A camera rig's arm turns on a crossed-roller ring, together with a toothed wheel. This part centres the wheel on the ring and sets its height. Heights are from the ring's upper face.

- Ring: the turning part has an 80 bore and ten M5 threads on a 97 circle. The part beyond 124 diameter stands still.
- Wheel: 80 bore, 19.05 thick. Its underside must lie 5 to 8.9 up, to clear a fixed switch below and stay within the pinion's width.
- On the wheel: a spacer 9.53 thick, then the arm's saddle, 12.7 thick, both with 80.5 bores.
- Ten M5 screws clamp the whole stack from the saddle into the ring.
- Loads: 330 N m of tilting moment, 305 N m of peak torque.
- Greased, indoors. Ten a year.

Gear and ring must run true to each other, so one turned steel piece carries both seats. Below the flange a pilot of 79.97 enters the ring's bore for 8. Above it a spigot of 79.95 takes the wheel, passes the spacer and ends 5 inside the saddle.

The flange is 7 thick, which puts the wheel's underside midway in its allowed band. At 112 across it rests only on the turning part of the ring and stays 6 clear of the fixed part.

Ten 5.5 holes on the 97 circle let the stack's screws through, so this part needs no fastening of its own. The tilting moment adds at most 4 x 330 / (10 x 0.097) = 1,360 N to one screw, well within an M5's preload.

A 60 bore takes out 1.1 kg of steel and leaves 10 mm of wall. At ten a year it comes from a billet on the lathe, with the holes drilled in a jig.

The part in CadQuery (millimetres):

```python
"""Wheel hub."""

import cadquery as cq

CLEARANCE = {2.5: 2.9, 3: 3.4, 4: 4.5, 5: 5.5, 6: 6.6, 8: 9}
T3_8 = 9.53
T3_4 = 19.05
LEAD_IN = 0.5  # chamfer on seats and spigots
RING_ID = 80
RING_INNER_PCD = 97
RING_BOLTS = 10
HUB_D = 112
HUB_T = 7
HUB_BORE = 60
HUB_PILOT_L = 8

pilot = cq.Workplane("XY").circle((RING_ID - 0.03) / 2).extrude(-HUB_PILOT_L)
flange = (
    cq.Workplane("XY")
    .circle(HUB_D / 2)
    .extrude(HUB_T)
    .faces(">Z")
    .workplane(origin=(0, 0, 0))
    .polarArray(RING_INNER_PCD / 2, 0, 360, RING_BOLTS)
    .hole(CLEARANCE[5])
)
spigot = (
    cq.Workplane("XY", origin=(0, 0, HUB_T))
    .circle((RING_ID - 0.05) / 2)
    .extrude(T3_4 + T3_8 + 5)
)

result = (
    flange.union(pilot)
    .union(spigot)
    .faces(">Z")
    .workplane(origin=(0, 0, 0))
    .hole(HUB_BORE)
    .faces("<Z or >Z")
    .edges()
    .chamfer(LEAD_IN)
)
```
